Design the plate that steadies three upright capacitor cans high on their bodies, while each can still slides up and turns as it is unscrewed. From the middle of the group the cans' axes are at ±70 mm across and 35 mm forward, and at 0 across and 35 mm back; bought rubber rings, which fit an 83 mm hole with a 1.5 mm edge and are 90 mm over their lips, guide them. The plate rests on two rails with M5 threads at ±126.5 mm across, 15 mm forward and 65 mm back, the rails' inner edges being 119 mm from the middle and the box's front wall 86.5 mm; it also carries a cable support with M6 ends at 10.3 across and 24.7 forward, and 59.7 across and 24.7 back. A transport shock brings up to 116 N from one can, the plate must be earthed, and 2,000 are made a year.

Galvanised DX51D, 1.5 mm thick to suit the rings' grooves, needs no paint, so serrated screws can earth the plate through the rails. It is laser-cut, which suits three large holes at this volume, and then folded.

The plate measures 268 × 170 mm. Neighbouring 83 mm holes leave a 16 mm web, but those near the front and rear edges leave only 8.5 mm. Both edges therefore turn down in 12 mm lips that stiffen the narrow strips. The lips are 230 mm long and drop between the rails with 4 mm to spare at each end.

The four screw holes are 7 mm for M5, so the plate can shift 1 mm any way and centre itself on the cans before it is tightened. Two 6.6 mm holes take the cable support. The cans are held sideways only and can move upward through their rings.

CAD program (CadQuery, mm):

```python
"""Cell retainer. Lies across the rails; its wide screw holes let it centre on the cans, which are free to swell upward."""

import cadquery as cq

T, BEND_R = 1.5, 1.2  # 16 gauge steel
BEND_OUT = BEND_R + T
RAIL_PEG_X = 126.5
TALL_H = 200
SHORT_H = 180
CELL_X, CELL_Y, CELL_STAGGER = 70, 25, 35  # 22 between the cans
RAIL_SCREW_Y = 40
RETAINER_W, RETAINER_D, RETAINER_HOLE, LIP_H, LIP_L = 268, 170, 7, 12, 230
GROMMET_HOLE = 83
BAR_SPAN = 70
BAR_HOLE = 6.6
RAIL_HOLES = [(0, k * RAIL_SCREW_Y) for k in (-1, 1)]
RETAINER_HOLES = [(s * RAIL_PEG_X, y - CELL_Y) for s in (1, -1) for _, y in RAIL_HOLES]
BAR_SEAT = cq.Location((CELL_X / 2, 0, 0), (0, 0, 1), 135)  # between two cans, clear of their way up
BAR_FEET = [(BAR_SEAT * cq.Location((s * BAR_SPAN / 2, 0, 0))).toTuple()[0] for s in (-1, 1)]
CELLS = [(-CELL_X, CELL_STAGGER, TALL_H), (CELL_X, CELL_STAGGER, TALL_H), (0, -CELL_STAGGER, SHORT_H)]

plate = cq.Workplane("XY").box(RETAINER_W, RETAINER_D - 2 * BEND_OUT, T, centered=(True, True, False))

# The sheet runs out from the middle, and turns down into a lip on each side
lips = (
    cq.Workplane("YZ")
    .moveTo(0, T)
    .lineTo(RETAINER_D / 2 - BEND_OUT, T)
    .tangentArcPoint((BEND_OUT, -BEND_OUT))
    .lineTo(RETAINER_D / 2, T - LIP_H)
    .lineTo(RETAINER_D / 2 - T, T - LIP_H)
    .lineTo(RETAINER_D / 2 - T, -BEND_R)
    .tangentArcPoint((-BEND_R, BEND_R))
    .lineTo(0, 0)
    .close()
    .extrude(LIP_L / 2, both=True)
    .mirror("XZ", union=True)
)

result = (
    plate.union(lips)
    .faces(">Z")
    .workplane(origin=(0, 0, T))
    .pushPoints([(x, y) for x, y, _ in CELLS])
    .hole(GROMMET_HOLE)
    .pushPoints(RETAINER_HOLES)
    .hole(RETAINER_HOLE)
    .pushPoints([(x, y) for x, y, _ in BAR_FEET])
    .hole(BAR_HOLE)
)
```
